Along each flank of a ceiling vehicle a gap stays open between the deck and the side wall, and this part closes it. Heights count from the deck's underside, widths from the vehicle's centreline. The wall's outer face is at 422 mm, starts at height 54 and has M4 threads behind it at height 61, 318 mm either side of the middle. The deck's edge is at 389 mm, and a cage wider than the deck begins right below it.

Nose covers meet the part at 428.5 mm either side of the middle. Their inner face runs nearly upright at 422 mm above height 46, then slopes in to 394 mm at height 3. The vehicle's plan is straight to 350 mm from the middle, then turns round a corner whose centre lies 175 mm from the centreline. Only knocks load it. 120 a year.

Matching the nose covers matters more than strength here, because a step at the seam would show. The skirt is therefore vacuum-formed from ABS over the same tool as they are, then trimmed and drilled. At 120 a year one inexpensive tool suits both.

The wall is 3 mm thick. Its upper part leans about 3°, so it comes off the tool, and lies over the side wall's lower edge. Below that it slopes inward and ends at height 3, clear of the cage, with 5 mm to the deck's edge.

It is 855 mm long and follows the first part of each rounded corner, which stiffens the ends. A 1 mm seam remains to each nose cover.

Two 5.5 mm holes take M4 screws. ABS grows more than aluminium, by about 0.4 mm over the 636 mm between them for 10 °C, and the holes leave 0.75 mm a side for it.

The part in FreeCAD (millimetres):

```python
"""Skirt, drawn on the right flank.

X runs across the vehicle from its centreline, Y along it from its middle; the deck's underside lies at z = 830.
"""

import FreeCAD as App
import Part
from FreeCAD import Vector

CLEAR = {3: 3.4, 4: 4.5, 5: 5.5, 6: 6.6, 8: 9, 10: 11, 12: 13.5}  # ISO 273 clearance holes
CORNER_X, CORNER_Y = 175, 350
WALL_R = 247
WALL_JOINT = 330
BLUE_T, BLUE_TOP, BLUE_SEAM, SKIRT_Z = 3, 897, 428, 833
BLUE_KNEE, BLUE_WAIST = (246.7, 876), (201, 805)
BLUE = [(247.9, BLUE_TOP + 1), (*BLUE_KNEE, 8), BLUE_WAIST]  # inner face: r, z, radius
STAY_EYE = 12
STAY_LOW = 891
X, Y, Z = Vector(1, 0, 0), Vector(0, 1, 0), Vector(0, 0, 1)
SIDES = (1, -1)


def wall(corners, thickness):
    """The section of an even wall that lies to the left of the line through corners."""
    top, knee, waist = [Vector(CORNER_X + c[0], 0, c[1]) for c in corners]
    radius = corners[1][2]
    a, b = [Vector(d.z * -1, 0, d.x).normalize() for d in (knee - top, waist - knee)]
    middle = (a + b).normalize()
    centre = knee - (a + b) * (radius / (1 + a.dot(b)))

    inner = [top, centre + a * radius, centre + middle * radius, centre + b * radius, waist]
    r = radius + thickness
    outer = [top + a * thickness, centre + a * r, centre + middle * r, centre + b * r, waist + b * thickness]
    edges = [
        Part.LineSegment(inner[0], inner[1]).toShape(),
        Part.Arc(inner[1], inner[2], inner[3]).toShape(),
        Part.LineSegment(inner[3], inner[4]).toShape(),
        Part.LineSegment(inner[4], outer[4]).toShape(),
        Part.LineSegment(outer[4], outer[3]).toShape(),
        Part.Arc(outer[3], outer[2], outer[1]).toShape(),
        Part.LineSegment(outer[1], outer[0]).toShape(),
        Part.LineSegment(outer[0], inner[0]).toShape(),
    ]
    return Part.Face(Part.Wire(edges))


section = wall(BLUE, BLUE_T)
flank = section.translated(Y * -CORNER_Y).extrude(Y * (2 * CORNER_Y))
bends = [
    section.translated(Y * (s * CORNER_Y)).revolve(Vector(CORNER_X, s * CORNER_Y, 0), Z * s, 90)
    for s in SIDES
]
skirt = flank.multiFuse(bends).removeSplitter()

skirt = skirt.common(
    Part.makeBox(500, 2 * BLUE_SEAM - 1, BLUE_TOP - SKIRT_Z, Vector(0, 0.5 - BLUE_SEAM, SKIRT_Z))
)

for s in SIDES:
    eye = Vector(CORNER_X + WALL_R + 6, s * (WALL_JOINT - STAY_EYE), STAY_LOW)
    skirt = skirt.cut(Part.makeCylinder(CLEAR[5] / 2, 8, eye, X * -1))

result = skirt.removeSplitter()
Part.show(result)
```
